A 2 kg school bag or a 100 N hand rests on this part of an indoor follow-me robot. It lies on a flat lid, with windows up to 36 × 44 mm, that spans x ±107 and y −68 to 72 mm, with y rearward. Around it stand side walls with inner faces at x ±115, a rear wall with its inner face at y 67, two 5 mm cheeks inside the side walls that end at y −47, and a front panel that leans back 6 degrees and whose back is at y −69.3 at 5 mm above the lid. A removable hatch, 112 wide and 3 thick, lies on the lid from y −63 to 39, over an opening 102 wide and from y −59 to 28, and must be easy to lift out. Two screws hold it; their heads rise 4.65 mm from the lid. Screw heads on 9 mm washers rise 3.2 mm from the lid at (±68, ±50) and mustn't touch the bag. One a year.

The bag's 20 N is spread wide, and a hand is broader than the lid's windows, so most of its push goes straight into the lid. Lightness therefore counts for more than strength. I use 5 mm rigid foam board, cut with a knife, and with punches for the round holes. It mustn't go under a laser: much rigid board is PVC, which gives off hydrogen chloride there, and a polystyrene core melts back and can catch fire. The board's thickness also buries what lies on the lid: the lid's screw heads end 1.8 mm below its surface, the hatch 2 mm and the heads of the hatch's own screws 0.35 mm.

The outline is 230 mm wide and runs from y −69.3 to 67, so it reaches the panel's back and gives the walls and cheeks an edge to glue to. The front corners are notched 5 mm for the cheeks.

The hatch opening is 113 × 103 mm, 0.5 mm clear all round. A hatch that lies flush-sided in a recess can't be gripped, so a half-round bay of 8 mm radius at its rear edge lets a thumb in. Four 12 mm holes clear the washers and leave room for a screwdriver. In front of the hatch only 5.8 mm of board is left, but it lies glued to the lid.

The model, in CadQuery:

```python
"""Cradle floor."""

import math
import cadquery as cq

FOOT = (True, False, False)
SIDES = (1, -1)
FOAM = 5
PLATE_T = 3  # acrylic
WALL_T = 2  # acrylic
PLAY = 0.5  # all round the hatch
WHEEL_D = 65
GEARBOX_W = 22.5
AXLE_Z = WHEEL_D / 2
BOX_REAR = 72
ROOM_H = 40
BOX_Z = AXLE_Z + GEARBOX_W / 2
DECK_Z = BOX_Z + PLATE_T
LID_Z = DECK_Z + ROOM_H
STANDOFF_X = 68
STANDOFF_Y = 50
OPENING_W = 102
CRADLE_Z = LID_Z + WALL_T
CRADLE_W = 240
CRADLE_FRONT = -78
CHEEK_W = 31
HEAD_HOLE_D = 12  # room for the lid's screws
HATCH_LEDGE, HATCH_FRONT, HATCH_REAR, THUMB_D = 5, -63, 39, 16
HATCH_W = OPENING_W + 2 * HATCH_LEDGE  # it laps the lid's opening at both sides
PANEL_Y, PANEL_Z, LEAN = -81, 78, 6
SIN, COS = math.sin(math.radians(LEAN)), math.cos(math.radians(LEAN))
FLOOR_TOP = CRADLE_Z + FOAM
FLOOR_FRONT = PANEL_Y + 2 * FOAM / COS + (FLOOR_TOP - PANEL_Z) * SIN / COS
FLOOR_W, FLOOR_REAR = CRADLE_W - 2 * FOAM, BOX_REAR - FOAM
QUARTERS = [(sx, sy) for sx in SIDES for sy in (-1, 1)]  # front left, rear left, front right, rear right
STANDOFFS = [(sx * STANDOFF_X, sy * STANDOFF_Y) for sx, sy in QUARTERS]

floor = cq.Workplane("XY", origin=(0, FLOOR_FRONT, 0)).box(FLOOR_W, FLOOR_REAR - FLOOR_FRONT, FOAM, centered=FOOT)

# the cheeks stand here
cheeks = (
    cq.Workplane("XY")
    .pushPoints([(sx * FLOOR_W / 2, CRADLE_FRONT) for sx in SIDES])
    .box(2 * FOAM, CHEEK_W, FOAM, centered=FOOT)
)

# the hatch lies in here
hatch = (
    cq.Workplane("XY", origin=(0, HATCH_FRONT - PLAY, 0))
    .box(HATCH_W + 2 * PLAY, HATCH_REAR - HATCH_FRONT + 2 * PLAY, FOAM, centered=FOOT)
    .edges("|Z")
    .fillet(2)
)

# a thumb lifts it here
thumb = cq.Workplane("XY", origin=(0, HATCH_REAR, 0)).circle(THUMB_D / 2).extrude(FOAM)

head_holes = cq.Workplane("XY").pushPoints(STANDOFFS).circle(HEAD_HOLE_D / 2).extrude(FOAM)

result = floor.cut(cheeks).cut(hatch).cut(thumb).cut(head_holes)
```
